- Last piece of a robot arm: joins the final joint to any tool with an ISO 9409-1-50-4-M6 face.
- Datum: the joint's housing face, z = 0. The tool face lies at z = -49.
- Joint side: a Ø71.9 spigot reaches z = -10, with a chamfered nose for a 1 mm O-ring. It has twelve radial M3 threads at z = -5.5, the first at 15°, and two Ø4 drive pins at 0° and 150° that reach radius 42.5.
- An elastic band, 9 wide, covers the radial screws on a Ø87 seat.
- Inside: a Ø60 circuit board on two M3 screws, 51 apart.
- Air passes to the tool through an M5 port on the axis.
- An M12 x 1 panel socket sits at 45°, z = -21.
- Loads: 12 kg at 345 mm off the axis; 100 N m of twist.
- IP54. 50 a year.

Both ends are given, so the work lies between them. I turn a cup from 6061 bar: a Ø72 socket for the spigot, then a Ø64 room for the board, and a shut floor 15 mm thick.

The floor takes the four M6 threads, 9 mm deep, and the Ø6 dowel hole as blind holes. Under the Ø31.5 recess 9 mm remain, and only the M5 air port goes through.

Two slots in the socket's wall take the drive pins. At 100 N m each pin pushes with 100/(2 x 0.039) = 1.27 kN on 6.5 x 4 mm, or 49 MPa, which the alloy bears. The radial screws only hold the joint together, and countersinks keep them under the band.

The body is Ø95, which leaves a 15.5 mm wall for the panel socket's thread. A spot face 3 mm deep seats its collar. Anodising protects the face where tools are changed.

CAD program (CadQuery, mm):

```python
"""Tool flange."""

import cadquery as cq

FLANGE_REACH = 105  # J5 to the tool face
JOINT_GAP = 1
BARREL_R = 47.5
BRANCH_Z = 56
LAND = 9
LAND_R, SOCKET_R = 43.5, 36
M = 3
DRIVE_PIN_D = 4
RADIAL_SCREWS = 12
DRIVE_PIN_ANGLES = (0, 150)  # uneven, so that each connection goes together one way only
FLOOR_Z = -JOINT_GAP - LAND

TOOL_RIM_R, TOOL_RIM, TOOL_RECESS_R, TOOL_RECESS, TOOL_BOLT_R, TOOL_FLOOR = 31.5, 5, 15.75, 6, 25, 15  # ISO 9409-1-50-4-M6
TOOL_FACE_Z = BRANCH_Z - FLANGE_REACH
TOOL_SOCKET_Z, TOOL_SOCKET_ANGLE = -21, 45
TOOL_BOARD_BOLT_R = 25.5
PITCH = {3: 0.5, 6: 1}
CLEARANCE = {3: 3.4}
SUNK_HEAD = 2.24  # ISO 10642, times the thread

floor = TOOL_FACE_Z + TOOL_FLOOR
rim_z = TOOL_FACE_Z + TOOL_RIM
recess_z = TOOL_FACE_Z + TOOL_RECESS
bore_r = SOCKET_R - 4

# Turned body
flange = (
    cq.Workplane("XZ")
    .moveTo(0, recess_z)
    .lineTo(TOOL_RECESS_R, recess_z)
    .lineTo(TOOL_RECESS_R, TOOL_FACE_Z + 0.5)
    .lineTo(TOOL_RECESS_R + 0.5, TOOL_FACE_Z)
    .lineTo(TOOL_RIM_R - 0.5, TOOL_FACE_Z)
    .lineTo(TOOL_RIM_R, TOOL_FACE_Z + 0.5)
    .lineTo(TOOL_RIM_R, rim_z)
    .lineTo(BARREL_R - 3, rim_z)
    .tangentArcPoint((3, 3))
    .lineTo(BARREL_R, FLOOR_Z - 1)
    .lineTo(BARREL_R - 1, FLOOR_Z)
    .lineTo(LAND_R, FLOOR_Z)
    .lineTo(LAND_R, -JOINT_GAP)
    .lineTo(SOCKET_R + 0.5, -JOINT_GAP)
    .lineTo(SOCKET_R, -JOINT_GAP - 0.5)
    .lineTo(SOCKET_R, FLOOR_Z)
    .lineTo(bore_r, FLOOR_Z)
    .lineTo(bore_r, floor + 2)
    .tangentArcPoint((-2, -2))
    .lineTo(0, floor)
    .close()
    .revolve(360, (0, 0, 0), (0, 1, 0))
)

# Slots for the drive pins, with their lead-in
half, mouth = DRIVE_PIN_D / 2, -JOINT_GAP
pin_slot_depth = (LAND + DRIVE_PIN_D + 1) / 2
slot = (
    cq.Workplane("YZ", origin=(SOCKET_R - 1, 0, 0))
    .polyline([
        (half + 0.3, mouth), (half, mouth - 0.3), (half, mouth - pin_slot_depth),
        (-half, mouth - pin_slot_depth), (-half, mouth - 0.3), (-half - 0.3, mouth),
    ])
    .close()
    .extrude(LAND_R - SOCKET_R + 2)
)
for angle in DRIVE_PIN_ANGLES:
    flange = flange.cut(slot.rotate((0, 0, 0), (0, 0, 1), angle))

# Tool bolts and locating pin
tool_face = cq.Workplane("XY", origin=(0, 0, TOOL_FACE_Z))
flange = (
    flange.copyWorkplane(tool_face)
    .polarArray(TOOL_BOLT_R, 45, 360, 4).circle(6 / 2).cutBlind(9)
    .copyWorkplane(tool_face)
    .polarArray(TOOL_BOLT_R, 45, 360, 4).circle((6 - PITCH[6]) / 2).cutBlind(9 + 2 * PITCH[6])
    .copyWorkplane(tool_face)
    .moveTo(TOOL_BOLT_R, 0).circle(6 / 2).cutBlind(7)
)

# The floor is shut but for the M5 air port in its middle.
flange = (
    flange.copyWorkplane(cq.Workplane("XY", origin=(0, 0, recess_z)))
    .circle(5 / 2).cutBlind(TOOL_FLOOR - TOOL_RECESS)
)

# Board bolts
board_face = cq.Workplane("XY", origin=(0, 0, floor))
board_bolts = [(0, TOOL_BOARD_BOLT_R), (0, -TOOL_BOARD_BOLT_R)]
flange = (
    flange.copyWorkplane(board_face)
    .pushPoints(board_bolts).circle(3 / 2).cutBlind(-8)
    .copyWorkplane(board_face)
    .pushPoints(board_bolts).circle((3 - PITCH[3]) / 2).cutBlind(-8 - 2 * PITCH[3])
)

# Countersunk radial screws
screw_r, head_r = CLEARANCE[M] / 2, SUNK_HEAD * M / 2
screw_hole = (
    cq.Workplane("XY", origin=(0, 0, -JOINT_GAP - LAND / 2))
    .polyline([
        (SOCKET_R - 0.5, 0), (SOCKET_R - 0.5, screw_r), (LAND_R - head_r + screw_r, screw_r),
        (LAND_R + 0.3, head_r + 0.3), (LAND_R + 0.3, 0),
    ])
    .close()
    .revolve(360, (0, 0, 0), (1, 0, 0))
)
for k in range(RADIAL_SCREWS):
    flange = flange.cut(screw_hole.rotate((0, 0, 0), (0, 0, 1), (k + 0.5) * 360 / RADIAL_SCREWS))

# Tool socket, M12 x 1 with a flat seat
tool_socket = (
    cq.Workplane("XY", origin=(0, 0, TOOL_SOCKET_Z))
    .polyline([
        (BARREL_R - 17, 0), (BARREL_R - 17, 12 / 2), (BARREL_R - 3, 12 / 2),
        (BARREL_R - 3, 17 / 2), (BARREL_R + 1, 17 / 2), (BARREL_R + 1, 0),
    ])
    .close()
    .revolve(360, (0, 0, 0), (1, 0, 0))
    .rotate((0, 0, 0), (0, 0, 1), TOOL_SOCKET_ANGLE)
)
flange = flange.cut(tool_socket)

result = flange
```
